A contactor pole opens its circuit in two places at once. At each place two of these parts meet, one on a fixed copper strip and one on a moving strip.

- Sit on the flat end of a copper strip 5.5 mm wide; the moving strip ends in a half round of 2.75 mm radius.
- Carry 17.3 A at 400 V AC, pressed together with 3 N.
- Take the arc at every opening, for 100,000 starts, without welding shut.
- With the contactor open, the strips' faces are 6.4 mm apart, and at least 3.5 mm must stay free between the contact faces.
- The drive moves 5.5 mm towards the fixed strip and pushes the moving strip through a spring, which gives way once the contacts meet.
- 720,000 a year.

Bare copper would oxidise and weld under the arc, so the contact face is silver-nickel. Silver is dear, and the part stays a small disc: 5.2 mm across, which leaves 0.15 mm of copper each side of it on the strip.

The thickness comes from the travel. Two discs of 1.2 mm leave a 4 mm open gap in the 6.4 mm between the strips. Of the 5.5 mm drive, 1.5 mm is then left to compress the spring. Wear uses that up: when each face has lost 0.75 mm the spring no longer gives way, and 0.45 mm of silver still covers the copper. A thinner disc would lose spring travel from the start.

Powder is pressed and sintered straight to size, with no silver scrap. The front edge has a 0.3 mm chamfer. Fixed and moving strips take the same disc. Whether it lasts the 100,000 starts has to be tested.

The part in CadQuery (millimetres):

```python
"""Main tip."""

import cadquery as cq

CONTACT_W = 5.5
TIP_T = 1.2

d = CONTACT_W - 0.3
t = TIP_T

tip = cq.Workplane("XY").circle(d / 2).extrude(t).faces(">Z").edges().chamfer(t / 4)

result = tip
```
